- One sits on each end of every stator tooth; it carries the coil's turns round the steel and holds their ends.
- Datum: end of the steel stack; radii from the motor's axis. The tooth is 9 mm wide from 31 to 47.5 mm, with neighbours every 30°.
- A film 0.125 mm thick lines the slot and must be held, with at least 3 mm of lap if the stack comes out 1 mm too long.
- Coil: 124 turns of 0.7 mm wire, piled 4.1 mm above the datum at the inner end and 8 mm at the outer.
- Two 1 mm pins, 48.2 mm from the axis along the tooth's middle line and 5 mm either side of it, end 11 mm above the datum. They take the coil's ends and enter a ring board that lies at 8.5 mm.
- Flame-retardant, good for soldering and 130 °C.
- 480,000 a year, one shape for both ends of the tooth.

The part is a bobbin end, and at 480,000 a year it is injection-moulded in PBT-GF30 V0, which stays stiff under winding tension.

- A saddle 1.5 mm thick bridges the tooth, its edges rounded to 1.2 mm so that the wire isn't kinked.
- The inner wall is 5 mm high and the outer one 8.5 mm, each just above the coil beside it. The outer walls also carry the ring board.
- Skirts 4 mm long reach into the slot and press the film on the steel. They stand off by the film's thickness.
- Two 3.2 mm bosses take the pins 5 mm deep, in holes of 0.99 mm for a press fit.
- The bosses stop at 6.5 mm, and notches in the outer wall above them let the coil's ends reach the pins under the board.

CAD program (build123d, mm):

```python
"""Insulator."""

import functools
import math
from build123d import *

CORE_DRAFT = 2
TEETH = 12
TOOTH_W = 9
TOOTH_FROM = 31
TOOTH_TO = 47.5
LINER_T, SADDLE_T, INNER_WALL_H, OUTER_WALL_H, OUTER_WALL_T = 1, 1.5, 5, 8.5, 1.3
FILM_T, SKIRT_L = 0.125, 4  # slot film along the whole stack; the insulators' skirts lap it, which still leaves 3 of creepage if the stack is 1 too long
SLOT_GAP = 0.45
LINER_DRAFT = 0.5
PIN_AT = (48.2, 5)
PIN_IN = 5
PIN_HOLE = 0.99
PIN_BOSS_D = 3.2
PIN_BOSS_H = 6.5
HALF_PITCH = 180 / TEETH
COIL_TO = TOOTH_TO - LINER_T
TOP = (Align.CENTER, Align.CENTER, Align.MAX)


def lean(depth, angle=CORE_DRAFT):
    return depth * math.tan(math.radians(angle))


PINS = [(PIN_AT[0], side * PIN_AT[1]) for side in (-1, 1)]


def profile(*corners):
    """A face through corners (u, v), or (u, v, radius) where one is rounded."""
    with BuildSketch() as sketch:
        area = sum(a[0] * b[1] - a[1] * b[0] for a, b in zip(corners, corners[1:] + corners[:1]))
        Polygon(*[c[:2] for c in (corners if area > 0 else corners[::-1])], align=None)
        for u, v, *radius in corners:
            if radius:
                fillet(sketch.vertices().sort_by_distance((u, v, 0))[0], radius[0])
    return sketch.sketch


def level(z):
    return Plane.XY.offset(z)


def side_plane(x, z=0):
    """A plane square to x, seen from +x: u along y, v along z."""
    return Plane((x, 0, z), x_dir=(0, 1, 0), z_dir=(1, 0, 0))


def downward(points, z):
    return [Location((x, y, z)) for x, y in points]


def slot_edge(x):
    """Half the width that a tooth's winding may take at x."""
    return lean(x, HALF_PITCH) - SLOT_GAP


def liner_band(side, near, far, *corner):
    """The lining of one side of a tooth, between two distances from the steel; its corners toward the steel may be rounded."""
    half, inner, outer = TOOTH_W / 2, slot_edge(TOOTH_FROM), slot_edge(COIL_TO)
    course = lambda t, *r: [(TOOTH_FROM + t, side * inner), (TOOTH_FROM + t, side * (half + t), *r), (TOOTH_TO - t, side * (half + t), *r), (TOOTH_TO - t, side * outer)]
    return profile(*course(near, *corner), *course(far)[::-1])


@functools.cache
def make_insulator():
    """z = 0 lies on the end of the stack; a skirt reaches into each slot and holds the film against the steel."""
    half, inner, outer = TOOTH_W / 2, slot_edge(TOOTH_FROM), slot_edge(COIL_TO)
    wall = (COIL_TO + OUTER_WALL_T / 2, 0)
    with BuildPart() as insulator:
        for side in (-1, 1):
            extrude(liner_band(side, FILM_T, LINER_T, 0.3), -SKIRT_L, taper=LINER_DRAFT)
        saddle = profile((-half - LINER_T, 0), (half + LINER_T, 0), (half + LINER_T - 0.02, SADDLE_T, 1.2), (0.02 - half - LINER_T, SADDLE_T, 1.2))
        extrude(side_plane(TOOTH_FROM + 0.5) * saddle, TOOTH_TO - TOOTH_FROM - 1)
        with BuildSketch():
            with Locations((TOOTH_FROM + LINER_T / 2, 0)):
                Rectangle(LINER_T, 2 * inner)
        extrude(amount=INNER_WALL_H, taper=LINER_DRAFT)
        with BuildSketch():
            with Locations(wall):
                Rectangle(OUTER_WALL_T, 2 * outer)
        extrude(amount=OUTER_WALL_H, taper=LINER_DRAFT)
        with BuildSketch():
            with Locations(*PINS):
                Circle(PIN_BOSS_D / 2)
        extrude(amount=PIN_BOSS_H, taper=LINER_DRAFT)
        with BuildSketch(level(PIN_BOSS_H)):  # notches for the coil's ends
            with Locations(*PINS):
                Rectangle(2 * PIN_BOSS_D, PIN_BOSS_D + 0.2)
        extrude(amount=OUTER_WALL_H - PIN_BOSS_H, taper=-CORE_DRAFT, mode=Mode.SUBTRACT)
        with Locations(*downward(PINS, PIN_BOSS_H)):
            Cylinder(PIN_HOLE / 2, PIN_IN, align=TOP, mode=Mode.SUBTRACT)
    return insulator.part


result = make_insulator()
```
